A bee smoker's lid hangs on this pin for life, and it is never taken out. It passes through three curled steel knuckles of 3.3 mm bore, together 25 mm long and about 6.3 mm across; the middle one belongs to the pot and the outer two to the lid. It must turn freely, carry about 25 N across its middle when the lid is pulled open, and be fitted by hand from one side after the lid is in place. Weather and smoke reach it. We need 10,000 a year.

A pin that never comes out needs no thread or clip: one end has a head, and the other is peened over after fitting. That calls for soft wire, so I use C10C, cold headed in one blow and tinned.

The shank is 3 mm, 0.3 mm under the bore, so the lid turns freely even if the curls are not quite in line. Strength is no issue: 25 N over two shear faces of 7.1 mm² is under 2 MPa. The head is 5.5 mm across and 1.5 mm high, rounded at its edge. The peened end is 4.5 mm across and 1 mm high. Both are wider than the 3.3 mm bore, and both stay within the knuckles' outline. Between them the pin is 25.2 mm long, so peening does not clamp the 25 mm of knuckles.

The model, in CadQuery:

```python
"""Hinge pin."""

import cadquery as cq

PIN_D = 3
PIN_HEAD = 5.5
PIN_HEAD_H = 1.5
LEAF_W = 25
PIN_L, PIN_PEEN, PIN_PEEN_H = LEAF_W + 0.2, 4.5, 1
peened = True

pin = (
    cq.Workplane("XY")
    .circle(PIN_HEAD / 2)
    .extrude(-PIN_HEAD_H)
    .faces("<Z")
    .edges()
    .fillet(0.8 * PIN_HEAD_H)
)
shank = (
    cq.Workplane("XY")
    .circle(PIN_D / 2)
    .extrude(PIN_L + (0 if peened else PIN_PEEN_H * (PIN_PEEN / PIN_D) ** 2))
)
pin = pin.union(shank)
if peened:
    peen = (
        cq.Workplane("XY", origin=(0, 0, PIN_L))
        .circle(PIN_PEEN / 2)
        .extrude(PIN_PEEN_H)
        .faces(">Z")
        .edges()
        .fillet(PIN_PEEN_H / 2)
    )
    pin = pin.union(peen)

result = pin
```
